- Closes the back of a joint motor, guides the rear shaft bearing, and carries brake and driver board.
- Datum z = 0 is the joint's cap face; +z points to the rear.
- Motor housing: 50.05 bore, 62 outside, end face z = 75.5. Six M3 screws pass on a 56 circle from 0°, heads at z = 80.
- Bearing: 15 x 24 x 5, z = 73.4 to 78.4. It must slide, pushed forward at 35 N by a wave washer 0.6 high.
- Windings end at z = 73.
- Brake: seats at z = 80, two M2 screws on a 34 circle at 0° and 180°; 0.32 N m.
- Board: three M2.5 standoffs on a 56 circle at 30°, 150° and 270°.
- Three motor leads, 1.2 dia, side by side at 2.4 pitch, leave at radius 21.5, 330°.
- Needed: 4,500 a year.

Six millimetres of depth have to hold the bearing, its spring and the threads for everything behind, so this is a turned 6061 disc with drilled holes and one milled window.

A 50 mm pilot, 1.5 mm long, centres it in the housing, and a 62 mm flange 4.5 mm thick takes the screws. The bearing seat is 24.02 mm, loose enough to slide. It ends in a 1 mm lip with a 21 mm opening: the wave washer pushes from the lip onto the outer ring, and the shaft passes through untouched.

The brake's two M2 threads see only 0.32 / 0.034 = 9 N each. The standoffs share the 56 mm circle with the tie screws, set midway between them. The leads leave by a 9 x 3 mm slot, also between two tie screws, with about 1.8 mm of metal left to the pilot's edge.

The part in build123d (millimetres):

```python
"""Large rear plate."""

from collections import namedtuple
from types import SimpleNamespace
from build123d import *

BAND_T = 1
EDGE = 0.3
GAP = 0.5
PITCH = {2: 0.4, 2.5: 0.45, 3: 0.5, 4: 0.7, 5: 0.8, 6: 1, 8: 1}
CLEAR = {2: 2.4, 2.5: 2.9, 3: 3.4, 4: 4.5, 5: 5.5, 6: 6.6, 8: 9}
CAP_LIP = 1.5
PILOT_L = 2
RING_SLIP = 0.02
NIP = 0.03
BALL_D = 24
BALL_W = 5
SEAL_D = 21
SEAL_W = 3
SQUEEZED = 0.8
DRIVER_POST_L = 15
LEAD_WINDOW = (9, 3)
LEAD_TURN = 240


def cartridge(**sizes):
    """One size of joint, with its stations along the axis."""
    s = SimpleNamespace(**sizes)
    s.neck = s.skin - 2 * BAND_T
    s.roller_z = CAP_LIP + s.roller_w
    s.shim_z = s.roller_z - NIP
    s.cup_z = s.roller_z + 2
    s.clamp_z = s.cup_z + s.boss_t
    s.gear_z = s.cup_z + s.cup_l
    s.spline_z = s.gear_z - s.spline_w
    s.rim_z = s.spline_z + PILOT_L + SQUEEZED
    s.front_z = s.gear_z + GAP + SEAL_W
    s.stack_z = s.front_z + BALL_W + 1 + s.winding
    s.rear_z = s.stack_z + s.stack + s.winding + 1
    s.end_z = s.rear_z + 1.5
    s.plate_z = s.rear_z + BALL_W + 1
    s.board_z = s.plate_z + DRIVER_POST_L
    s.rim_d = s.spline_d + 4
    s.cup_room = round(s.teeth_d + 2.5)
    s.gland_d = s.cup_room + 3
    return s


LARGE = cartridge(name="Large", skin=80, spigot=72, roller_bore=30, roller_d=55, roller_w=10, hub_d=36, cap_bore=48,
                  teeth_d=43.2, cup_l=28, boss_d=27, boss_t=3.5, boss_pcd=19, boss_m=5, spline_d=62, spline_w=6.5, tie_pcd=56,
                  stator_d=50, stator_bore=35, stack=14, winding=4, rotor_d=33.8, rotor_bore=26, slots=18, lead_r=21.5, window_r=21.5,
                  brake_d=39, boss_screw="Screw M5x25", tie_screw="Screw M3x50", neck_screw="Sunk screw M3x8", boss_pin=20,
                  rated=24, peak=54, amps=7.4, phase_wire="AWG20", board_d=64, bus_rows=7, motor_socket=(-8, 23.8))
LEADS = Rot(0, 0, LEAD_TURN)  # its y points to a motor's phase leads
Turning = namedtuple("Turning", "start outside inside")  # steps (diameter, up to z), from start
Holes = namedtuple("Holes", "places d depth thread length through sink well ream", defaults=(0, 0, True, 0, None, False))


def contour(turning):
    """Corners (r, z) of the half section, up the outside and down the bore, with every proud edge chamfered."""
    sides = []
    for steps in (turning.outside, turning.inside):
        starts = [turning.start] + [z for _, z in steps]
        sides.append([Vector(d / 2, z) for (d, to), low in zip(steps, starts) for z in (low, to)])
    loop, corners = sides[0] + sides[1][::-1], []
    for before, here, after in zip(loop[-1:] + loop, loop, loop[1:] + loop[:1]):
        a, b = before - here, after - here
        size = min(EDGE, 0.4 * a.length, 0.4 * b.length)
        corners += [here + a.normalized() * size, here + b.normalized() * size] if b.cross(a).Z > 0 else [here]
    return [(p.X, p.Y) for p in corners]


def turn(turning):
    with BuildSketch(Plane.XZ) as half:
        Polygon(*contour(turning), align=None)
    revolve(half.sketch, Axis.Z)


def circle_of(count, pcd, z, start=0, down=False):
    """Places on a bolt circle; each one's z points out of the face."""
    return [Rot(0, 0, start + 360 * k / count) * Pos(pcd / 2, 0, z) * Rot(180 * down, 0, 0) for k in range(count)]


def clearance(places, m, depth, **head):
    return Holes(places, CLEAR[m], depth, **head)


def tapped(places, m, length, through=False):
    return Holes(places, m - PITCH[m], length + (0 if through else 2 * PITCH[m]), m, length, through)


def drill(*patterns):
    for h in patterns:
        r = h.d / 2
        if h.thread:
            side = [(h.thread / 2, 0), (h.thread / 2, -h.length)] + ([] if h.through else [(r, -h.length), (r, -h.depth)])
        elif h.sink:
            side = [(h.sink / 2 + EDGE, EDGE), (r, r - h.sink / 2), (r, -h.depth)]
        else:
            side = [(r, 0), (r, -h.depth)]
        if h.well:
            side[:1] = [(h.well[0] / 2, 0), (h.well[0] / 2, -h.well[1]), (side[0][0], -h.well[1])]
        if not h.sink:
            side[0] = (side[0][0], 0.05)
        with BuildSketch(Plane.XZ) as half:
            Polygon((0, side[0][1]), (0, -h.depth), *reversed(side), align=None)
        hole = revolve(half.sketch, Axis.Z, mode=Mode.PRIVATE)
        with Locations(*h.places):
            add(hole, mode=Mode.SUBTRACT)


def tie_screws(s, z):
    return circle_of(6, s.tie_pcd, z)


def brake_screws(s, z):
    return circle_of(2, s.brake_d - 5, z)


def board_posts(s, z):
    return circle_of(3, s.tie_pcd, z, 30)


def rear_plate(s):
    return (Turning(s.rear_z, [(s.stator_d, s.end_z), (s.spline_d, s.plate_z)], [(BALL_D + RING_SLIP, s.rear_z + BALL_W), (SEAL_D, s.plate_z)]),
            clearance(tie_screws(s, s.plate_z), 3, s.plate_z - s.end_z), tapped(board_posts(s, s.plate_z), 2.5, s.plate_z - s.rear_z, True),
            tapped(brake_screws(s, s.plate_z), 2, s.plate_z - s.rear_z, True))


s = LARGE

turning, *patterns = rear_plate(s)
with BuildPart() as plate:
    turn(turning)
    drill(*patterns)
    with BuildSketch(Plane.XY.offset(s.rear_z)):
        with Locations(LEADS * Pos(0, s.window_r)):
            SlotOverall(*LEAD_WINDOW)  # way out for the phase leads
    extrude(amount=s.plate_z - s.rear_z, mode=Mode.SUBTRACT)

result = plate.part
```
